Folded solar panels are laced to a satellite's body for launch by a cord under 4 mm thick, drawn to 300 N, and this part guides the cord at a panel's edge. It sits on the flat edge of an aluminium frame 10 mm thick, which has two M4 threads 48 mm apart along its middle, and it may rise up to 50 mm from that edge without being thicker than the frame, since another panel lies close to one face. The cord arrives at varying angles and must slip out freely once cut; 15 are used a year.

Neighbouring panels leave little room beyond the frame's thickness, so the eye is a flat profile, laser cut from 10 mm aluminium 6061. It fills the edge exactly and needs no bend or weld.

A foot 62 mm long and 4 mm high takes the two M4 screws. The ring is 34 mm across and the cord's hole 14 mm, wide enough for a slanting cord. The hole's centre stands 26 mm above the edge, so even its rounded rims are 8 mm clear of the screw heads, and the ring leaves a straight path for the hex key.

If the cord's full 300 N pulls across the panel, the eye tips about the frame's edge, 5 mm from the screws: 300 × 26 / 5 / 2 = 780 N a screw, light work for M4. Fillets of 4 mm ease the stem into foot and ring. Tumbling takes off the burrs, but alone it would leave the rims of the cord's hole nearly sharp, and a cord at 300 N that slants over them could chafe through during launch. So both rims have a radius of 3 mm, milled after the laser cutting and before the tumbling, with 4 mm of straight bore left between them.

The part in CadQuery (millimetres):

```python
"""Hold-down eye."""

import math

import cadquery as cq

CLEAR = {3: 3.4, 4: 4.5, 5: 5.5, 6: 6.6, 8: 9, 12: 12.5, 20: 20.5}
PANEL_T = 10
EYE_SCREWS = 24
EYE_D = 34
EYE_RISE = 26
EYE_ROUND = 3  # rims of the cord's hole, so that they don't chafe it
LEAF_FOOT = 4

foot_x = EYE_SCREWS + 7
neck_x = (EYE_D - 12) / 2
neck_top = EYE_RISE - math.sqrt((EYE_D / 2) ** 2 - neck_x**2)  # where the neck meets the ring

eye = (
    cq.Workplane("XY")
    .moveTo(-foot_x, 0)
    .lineTo(foot_x, 0)
    .lineTo(foot_x, LEAF_FOOT)
    .lineTo(neck_x, LEAF_FOOT)
    .lineTo(neck_x, neck_top)
    .threePointArc((0, EYE_RISE + EYE_D / 2), (-neck_x, neck_top))
    .lineTo(-neck_x, LEAF_FOOT)
    .lineTo(-foot_x, LEAF_FOOT)
    .close()
    .moveTo(0, EYE_RISE)
    .circle(14 / 2)
    .extrude(PANEL_T)
)
eye = (
    eye.edges("|Z")
    .filter(lambda e: abs(e.Center().x) > neck_x - 1 and abs(e.Center().x) < EYE_D / 2 - 1 and 1 < e.Center().y < EYE_RISE - 1)
    .fillet(4)
)
eye = eye.edges("%CIRCLE").filter(lambda e: e.IsClosed()).fillet(EYE_ROUND)  # only the cord's hole has closed edges yet

screws = (
    cq.Workplane("XZ")
    .pushPoints([(side * EYE_SCREWS, PANEL_T / 2) for side in (-1, 1)])
    .circle(CLEAR[4] / 2)
    .extrude(LEAF_FOOT + 1, both=True)
)

result = eye.cut(screws)
```
